This lid closes a drone's lift-out lithium battery for good and fills the deck's gap. Datum: x from the latches' centreline, z from the lid's joint, mm.

- Case: x −47 to 38.6, y ±15.3, wall 1.1. A 0.3 ridge on its rim vanishes on closing, raising the case.
- Deck opening: at least 0.2 larger all round. Surface to match: crown 4.0 in front, 5.0 amidships; flanks y ±18, leaning in 36° above z 2.4.
- Side gaps to fill: half length 15.55 at z −10.2, 21.15 at z 7.6.
- Two latches: plates 11.4 wide, tops z 2.7, outer faces y ±15.4. Their finger keys point outward, 8.4 wide at z −7 and 9.8 at −0.2; springs push out 3.2 N.
- Cells: top z −0.7, swelling 1.6. Foam pads 14 x 18 x 5 at x −20 and 8.
- Circuit board: top z −10.5, pushed up at x 32.5 when plugged in.
- Flame-retardant; 30,000 a year.

A V0 grade of PC-ABS meets the flame requirement, moulds the deck's curve and welds to a case of the same plastic. The top is 1.2 mm thick.

A wing on each side hangs to z −10.2 and fills the deck's gap with 0.15 mm of play. It is about 2.5 mm thick. A window in it passes the latch's key with 0.1 mm round it, and the wing's inner face stops the latch plate against its spring. Slides in the mould form wings and windows.

Inside, three ribs press on each foam pad, ending at z 2.7. Once the weld has closed by 0.3, that leaves 3.1 mm above the cells, so 1.5 remain after full swelling. A narrow rib reaches down over the board and stops 0.2 mm short of it after welding. It takes the push of plugging in without loading the board all the time. Tongues at both ends, 1.3 mm long, locate the lid lengthways in the case before welding. The wings locate it across, with 0.14 mm of play a side.

CAD program (CadQuery, mm):

```python
"""Battery lid, placed as in the drone: its joint lies at z 36.4, the latches' centreline at x 0."""

import math
import cadquery as cq

WALL = 1.2
DRAFT = 1
SEAM_Z = 32.2
DECK_ROWS = [  # x, half width, crown, keel, fullness of the crown
    (-70.5, 21.8, 35.4, 26.9, 3.8), (-67.5, 24.2, 36.4, 26.7, 3.6), (-64, 27.6, 37.6, 26.7, 3.2), (-60, 30.4, 38.7, 26.8, 2.9),
    (-55, 32.2, 39.6, 26.9, 2.6), (-47, 33.3, 40.4, 27, 2.5), (-32, 33.6, 41.1, 27, 2.5), (0, 33.6, 41.4, 27, 2.5),
    (30, 33.6, 41.1, 27, 2.6), (43, 33.6, 40.8, 27, 2.7), (53, 32.8, 40.4, 27, 2.9), (60, 31.4, 39.8, 27, 3.1),
    (65, 29.4, 38.9, 27.3, 3.3), (68, 26.8, 37.7, 27.7, 3.4), (70.6, 22.5, 36, 28.5, 3.5)]
WAIST_Y = 18
BEVEL_Z, BEVEL_ANGLE = 38.8, 36  # along the top of the waist
LID_X, PACK_Y, PACK_WALL = (-47, 38.6), 15.3, 1.1
PACK_SPLIT_Z = 36.4
WELD = 0.3  # height of the energy director on the case's rim, drawn unmelted; the weld draws the case up by so much
PACK_RIM_Z = PACK_SPLIT_Z - WELD
WING = [(-21, 44), (-15.4, 26.2), (15.4, 26.2), (21, 44)]
WING_Y = 15.4  # inner face
KEY_W, KEY_FOOT_W, KEY_Z, KEY_PLAY = 9.8, 8.4, (29.4, 36.2), 0.1
FOAM_XS = (-20, 8)
FOAM_Z = 39.1
PLUG_X = 32.5
BOARD_T = 1
PACK_BOARD_Z = 24.9
SLOPE = math.tan(math.radians(DRAFT))


def polar(r, angle, x=0.0, y=0.0):
    return x + r * math.cos(math.radians(angle)), y + r * math.sin(math.radians(angle))


def flared(x, length, width, bottom, top, draft=DRAFT):
    """A block of the given size at its bottom, centred on (x, 0), that widens by draft towards its top."""
    grow = 2 * (top - bottom) * math.tan(math.radians(draft))
    return (
        cq.Workplane(cq.Plane((x, 0, top), (1, 0, 0), (0, 0, -1)))
        .rect(length + grow, width + grow)
        .extrude(top - bottom, taper=draft)
    )


def pack_plan(start, inset=0.0):
    """The pack's plan, drawn in by inset and extruded upwards from start."""
    return (
        cq.Workplane("XY", origin=(sum(LID_X) / 2, 0, start))
        .sketch()
        .rect(LID_X[1] - LID_X[0] - 2 * inset, 2 * (PACK_Y - inset))
        .vertices()
        .fillet(2 - inset)
        .finalize()
        .extrude(44 - start, taper=DRAFT)
    )


def evenly(rows, count):
    """Rows at even steps, on curves through the given ones that never overshoot them."""
    steps = [math.dist(a[:4], b[:4]) ** 0.6 for a, b in zip(rows, rows[1:])]
    rates = [[(v - u) / h for u, v in zip(a, b)] for a, b, h in zip(rows, rows[1:], steps)]
    slopes = [rates[0], *([2 * p * q / (p + q) if p * q > 0 else 0 for p, q in zip(a, b)] for a, b in zip(rates, rates[1:])), rates[-1]]
    out = []
    for i in range(count):
        s, k = i * sum(steps) / (count - 1), 0
        while k < len(steps) - 1 and s > steps[k]:
            s, k = s - steps[k], k + 1
        t, h = s / steps[k], steps[k]
        out.append([(1 + 2 * t) * (1 - t) ** 2 * a + t * (1 - t) ** 2 * h * p + t * t * (3 - 2 * t) * b + t * t * (t - 1) * h * q
                    for a, b, p, q in zip(rows[k], rows[k + 1], slopes[k], slopes[k + 1])])
    return out


def arch(x, half, base, high, fullness):
    """A section of the deck above its seam."""
    steps, lean, points = 14, 2 * SLOPE * abs(high), []
    for k in range(steps + 1):
        c, s = math.cos(math.pi * k / steps), abs(math.sin(math.pi * k / steps))
        r = (abs(c) ** fullness + s ** fullness) ** (-1 / fullness)
        points.append(cq.Vector(x, (half - lean * r * s) * r * c, base + high * r * s))
    ways = [cq.Vector(0, -lean, way * high) * (math.pi / steps) for way in (1, -1)]
    curve = cq.Edge.makeSpline(points, tangents=ways, parameters=[float(k) for k in range(steps + 1)], scale=False)
    return cq.Wire.assembleEdges([curve, cq.Edge.makeLine(points[-1], points[0])])


def deck(wall=0.0):
    """The deck above its seam, and a little past it; with a wall, the room in it."""
    rows = DECK_ROWS
    if wall:
        neighbours = list(zip(rows[:1] + rows[:-1], rows[1:] + rows[-1:]))
        grow = lambda a, b, i: wall * math.hypot(1, (b[i] - a[i]) / (b[0] - a[0]))
        rows = [(r[0], r[1] - grow(a, b, 1), r[2] - grow(a, b, 2), r[3] + grow(a, b, 3), r[4]) for r, (a, b) in zip(rows, neighbours)]
    base = SEAM_Z - (0.8 if wall else 0.4)
    sections = [arch(x, half, base, crown - base, full) for x, half, crown, _, full in evenly(rows, 26)]
    return cq.Workplane(obj=cq.Solid.makeLoft(sections))


KEY = [(-KEY_FOOT_W / 2, KEY_Z[0]), (KEY_FOOT_W / 2, KEY_Z[0]), (KEY_W / 2, KEY_Z[1]), (-KEY_W / 2, KEY_Z[1])]
LATCH_W = KEY_W + 1.6
RECESS_X = LATCH_W / 2 + 0.2

inner = WING_Y + 0.04
ends = [(x, s * (PACK_WALL + 0.05), s * (PACK_WALL + 1.05)) for x, s in zip(LID_X, (1, -1))]

# room inside the lid, less its ribs
recess = (
    cq.Workplane("XY", origin=(0, 0, PACK_SPLIT_Z - 0.5))
    .rect(2 * RECESS_X, 2 * inner)
    .extrude(44 - PACK_SPLIT_Z + 0.5, taper=0.6)
)
room = deck(WALL).intersect(pack_plan(PACK_SPLIT_Z - 0.5, PACK_WALL + 0.1).union(recess))
for x, _, reach in ends:
    room = room.cut(flared(x + reach / 2, abs(reach), 16, PACK_SPLIT_Z - 0.6, 42))  # carry the tongues
for x in FOAM_XS:
    for u in (-4.5, 0, 4.5):
        room = room.cut(flared(x + u, 1.1, 21, FOAM_Z, 42))

# wings, bevelled like the waist
bevel_y, bevel_top = polar(3.4, 90 + BEVEL_ANGLE, WAIST_Y - 0.1, BEVEL_Z)
flank = [(WAIST_Y - 0.1, 20), (WAIST_Y - 0.1, BEVEL_Z), (bevel_y, bevel_top)]
waist = (
    cq.Workplane("YZ", origin=(-25, 0, 0))
    .polyline(flank + [(-y, z) for y, z in reversed(flank)])
    .close()
    .extrude(50)
)
wings = (
    cq.Workplane("XZ", origin=(0, 19, 0))
    .polyline(WING)
    .close()
    .extrude(38)
    .edges("|Y and <Z")
    .fillet(1.8)
    .intersect(waist)
)
above = cq.Workplane("XY", origin=(0, 0, PACK_SPLIT_Z)).box(50, 40, 46 - PACK_SPLIT_Z, centered=(True, True, False))

# tips of the wings, below the joint
foot = inner + (PACK_SPLIT_Z - 20) * math.tan(math.radians(0.6))
between = (
    cq.Workplane("YZ", origin=(-25, 0, 0))
    .polyline([(-foot, 20), (foot, 20), (inner, PACK_SPLIT_Z), (-inner, PACK_SPLIT_Z)])
    .close()
    .extrude(50)
)
tips = wings.cut(above).cut(between)

keys = (
    cq.Workplane("XZ", origin=(0, 19, 0))
    .polyline(KEY)
    .close()
    .offset2D(KEY_PLAY, "intersection")
    .extrude(38)
    .edges("|Y and <Z")
    .fillet(1.8 + KEY_PLAY)
    .edges("|Y and >Z")
    .fillet(1.6 + KEY_PLAY)
)

lid = (
    pack_plan(PACK_SPLIT_Z)
    .union(wings.intersect(above))
    .intersect(deck())
    .cut(room)
    .union(tips.cut(keys))
)
for x, clear, reach in ends:
    tongue = (
        cq.Workplane("XY", origin=(x + (clear + reach) / 2, 0, PACK_RIM_Z - 1))
        .rect(abs(reach - clear), 16)
        .extrude(PACK_SPLIT_Z - PACK_RIM_Z + 1)
    )
    lid = lid.union(tongue)
lid = lid.union(flared(PLUG_X + 2.7, 3, 1.1, PACK_BOARD_Z + BOARD_T + WELD + 0.2, 40.3, 0.6))

result = lid
```
